Please design the lid over the electronics of a prosthetic shin. It must keep water out at 3 m depth for an hour and let a 2.4 GHz radio through. Yearly need: 1,000.

It closes an opening 36 mm wide and 125 mm high, with 3.2 mm corners, in a flat aluminium face. The land round it is 6 mm wide. Heights count down from the opening's upper edge. A cell, 34 mm wide, lies from 1 to 53 mm and stands 4.5 mm out of the face; it has to be held down softly. A board lies from 61 to 117 mm and needs 2 mm above the face.

The land is tapped M2.5 at twelve places: five on each side, 21.5 mm from the middle, evenly from 8 to 117 mm, and one in the middle 3.5 mm beyond each end. A shin cover leaves 9 mm in front of the face over the cell and 6 mm over the board.

Metal would shut the radio in, so the lid is plastic; at 1,000 a year a simple two-plate mould pays, and ABS holds a flat sealing face.

A 2 mm flange covers the land and lands on the aluminium. Its groove, 1.5 mm wide and 0.75 mm deep, takes a 1 mm cord, so the squeeze is always a quarter, however hard the screws are driven. The screws stand outside the seal, with 2.7 mm holes.

The lid rises in two steps: 5.5 mm inside over the cell, 2.7 mm over the board. Above the cell 1 mm remains, in which a 1.5 mm foam pad is squeezed by a third. The walls are 1.2 mm. At 3 m of water, 0.03 MPa on a span of 35 mm gives 0.5 × 0.03 × (35 / 1.2)² = 13 MPa, well within ABS. One degree of draft and rounded tops let it leave the mould.

The part in CadQuery (millimetres):

```python
"""Bay lid. It lies with its sealing face on z = 0, and z points out of the shin; y runs up the shin, and the opening's upper edge is at y = -31."""

import cadquery as cq

BAY_Z, BAY_HALF, BAY_R, BAY_RIM, BAY_SCREW_OUT, BAY_SCREWS = (-31, -156), 18, 3.2, 6, 3.5, (-39, -148, 4)  # screws: first, last, and spaces between them
LID_FLANGE = 2
LID_WALL = 1.2
LID_ROOMS = (2.7, 5.5)
SEAL_GROOVE = (1.5, 0.75)
CELL_Z = -32
CELL = (10, 34, 52)


def steps(start, end, count):
    return [start + (end - start) * k / count for k in range(count + 1)]


SIDES = (1, -1)
BAY_SCREW_AT = [(s * (BAY_HALF + BAY_SCREW_OUT), z) for s in SIDES for z in steps(*BAY_SCREWS)] + [(0, z + s * BAY_SCREW_OUT) for z, s in zip(BAY_Z, SIDES)]


def bay_plate(grow, thick):
    plan = cq.Sketch().rect(2 * (BAY_HALF + grow), BAY_Z[0] - BAY_Z[1] + 2 * grow).vertices().fillet(BAY_R + grow)
    return cq.Workplane("XY", origin=(0, sum(BAY_Z) / 2, 0)).placeSketch(plan).extrude(thick)


LID_HALF, LID_CORNER, LID_ENDS = BAY_HALF - 0.6, 2.1, (BAY_Z[1] + 0.6, CELL_Z - CELL[2] - 2)  # of the two rooms, which begin at the bay's top
LID_BEGIN = BAY_Z[0] - 0.6


def lid_hump(end, high, grow):
    plan = cq.Sketch().rect(2 * (LID_HALF + grow), LID_BEGIN - end + 2 * grow).vertices().fillet(LID_CORNER + grow)
    return (
        cq.Workplane("XY", origin=(0, (LID_BEGIN + end) / 2, 0))
        .placeSketch(plan)
        .extrude(high + grow, taper=1)
        .faces(">Z")
        .edges()
        .fillet((LID_WALL + grow) / 2)
    )


lid = bay_plate(BAY_RIM, LID_FLANGE)
for end, high in zip(LID_ENDS, LID_ROOMS):
    lid = lid.union(lid_hump(end, high, LID_WALL))
for end, high in zip(LID_ENDS, LID_ROOMS):
    lid = lid.cut(lid_hump(end, high, 0))

flange = lid.faces("|Z").filter(lambda face: abs(face.Center().z - LID_FLANGE) < 0.01).val()
lid = lid.newObject(flange.innerWires()[0].Edges()).fillet(0.5)

lid = lid.cut(bay_plate(*SEAL_GROOVE).cut(bay_plate(0, SEAL_GROOVE[1])))

result = (
    lid.copyWorkplane(cq.Workplane("XY", origin=(0, 0, LID_FLANGE)))
    .pushPoints(BAY_SCREW_AT)
    .hole(2 * 1.35)
)
```
